- Closes the lower end of a sprayer's air pump, which hangs inside the pressurised bottle, and carries the valve that lets air out into the bottle.
- Datum: the lower end of the pump tube, on its axis.
- Tube: PP, 26 mm outside, 22 mm bore. The joint must be airtight for good.
- Valve: a rubber umbrella, 13 mm across, that seals upward against a flat face 2.5 mm below the datum. Its 3 mm stem is 2.5 mm long and ends in a 4.2 mm bulb that snaps through. It hangs 2.1 mm below that face and needs protection when the pump is handled.
- The piston stops 4.1 mm above the datum.
- A dip tube passes with its near side 18.5 mm from the axis.
- Load: 3 bar from below with open air above, for hours.
- 100,000 a year.

With a PP tube to close, I mould the foot in PP straight onto the tube's end, so that the two fuse. A cuff, 29.6 mm across and 8 mm long, grips the tube's outside and leaves its bore untouched. It stays well clear of the dip tube.

The floor is 2.5 mm thick, which the umbrella's stem asks for. As a clamped plate it carries 0.75 x 0.3 x 11² / 2.5² = 4.4 MPa at 3 bar, before the holes are counted.

The stem has a 3 mm hole in the middle. Four 2 mm air holes lie round it on an 8 mm circle, inside the umbrella's sealing rim.

Below the floor a skirt, 19 mm across and 4 mm deep, surrounds the umbrella. It reaches 1.9 mm past the rubber, so the pump can be set down without harm, and leaves 1 mm round the rim for the air.

The part in CadQuery (millimetres):

```python
"""Cylinder foot. Its origin lies on the tube's end; a skirt guards the check valve."""

import cadquery as cq

CYLINDER_D = 26
FLOOR_T = 2.5
CUFF_D = 29.6
CUFF_L = 8
GUARD_D, GUARD_H, AIR_HOLES, AIR_HOLE_D, AIR_CIRCLE = 19, 4, 4, 2, 8
UMBRELLA_STEM = 3

r, guard = GUARD_D / 2, -FLOOR_T - GUARD_H
foot = (
    cq.Workplane("XZ")
    .polyline([
        (0, -FLOOR_T), (r - 2, -FLOOR_T), (r - 1.9, guard), (r - 0.1, guard), (r, -FLOOR_T),
        (CUFF_D / 2 - 0.2, -FLOOR_T), (CUFF_D / 2, CUFF_L), (CYLINDER_D / 2, CUFF_L), (CYLINDER_D / 2, 0), (0, 0),
    ])
    .close()
    .revolve(360, (0, 0, 0), (0, 1, 0))
)

# the cuff's lower rim is the second largest circle
foot = foot.edges("%CIRCLE").edges(cq.selectors.RadiusNthSelector(-2)).fillet(1.5)

foot = (
    foot.copyWorkplane(cq.Workplane("XY"))
    .pushPoints([(0, 0)])
    .hole(UMBRELLA_STEM, FLOOR_T)
    .polarArray(AIR_CIRCLE / 2, 0, 360, AIR_HOLES)
    .hole(AIR_HOLE_D, FLOOR_T)
)

result = foot
```
